Between a service lid and the steel kerb that it closes on, a greenhouse robot needs a seal that keeps dripping water off its battery and electronics and survives repeated opening. Kerb and lid both measure 596 x 288 mm with 45 mm corners, around an opening of 560 x 252 mm with 27 mm corners. Sixteen M4 screws run along the middle of that 18 mm band, each through a steel spacer 8 mm in diameter that stops the lid 3 mm above the kerb. It works at up to 35 °C and 95% humidity, and 100 are needed a year.

The spacers fix the gap at 3 mm, so the seal must be soft enough to fill it without bowing the lid. Closed-cell EPDM foam does that and soaks up no water through its cut edges.

I start from 4.5 mm, which the lid squeezes by a third. That takes up waviness in sheet and paint, yet leaves the foam room to recover after each opening. The spacers, not the fitter's hand, set the squeeze.

The ring fills the whole 18 mm band. Its sixteen 8 mm holes fit round the spacers and leave 5 mm of foam on either side, so the seal is unbroken both inside and outside the screws. It is laser-cut in one piece: strips would waste less foam, but every butt joint could leak. Cutting needs no die.

The model, in build123d:

```python
"""Hatch gasket."""

import math
from build123d import *

spacer_d = 8
hatch_foam = 4.5
hatch_w = 560
hatch_l = 252
hatch_r = 27
hatch_lap = 18
hatch_corner = (hatch_r + hatch_lap / 2) * math.cos(math.radians(45)) - hatch_r
hatch_quarter = [(56, (hatch_l + hatch_lap) / 2), (168, (hatch_l + hatch_lap) / 2), (hatch_w / 2 + hatch_corner, hatch_l / 2 + hatch_corner), ((hatch_w + hatch_lap) / 2, 42)]
hatch_holes = [(a * x, b * y) for x, y in hatch_quarter for a in (-1, 1) for b in (-1, 1)]
Z = Vector(0, 0, 1)
HANG = (Align.CENTER, Align.CENTER, Align.MAX)


def on(point, way, x=None):
    """The place at point whose z axis runs along way."""
    return Plane(origin=point, x_dir=x, z_dir=way).location


def holes(d, depth, points, way=Z):
    """Holes from points on a face that looks along way."""
    with Locations(*[on(p, way) for p in points]):
        Cylinder(d / 2, depth, align=HANG, mode=Mode.SUBTRACT)


def at_z(points, z):
    return [(x, y, z) for x, y in points]


def hatch_outline(opening):
    with BuildSketch() as outline:
        RectangleRounded(hatch_w + 2 * hatch_lap, hatch_l + 2 * hatch_lap, hatch_r + hatch_lap)
        if opening:
            RectangleRounded(hatch_w, hatch_l, hatch_r, mode=Mode.SUBTRACT)
    return outline.sketch


with BuildPart() as piece:
    extrude(hatch_outline(True), amount=hatch_foam)
    holes(spacer_d, hatch_foam, at_z(hatch_holes, hatch_foam))

result = piece.part
```
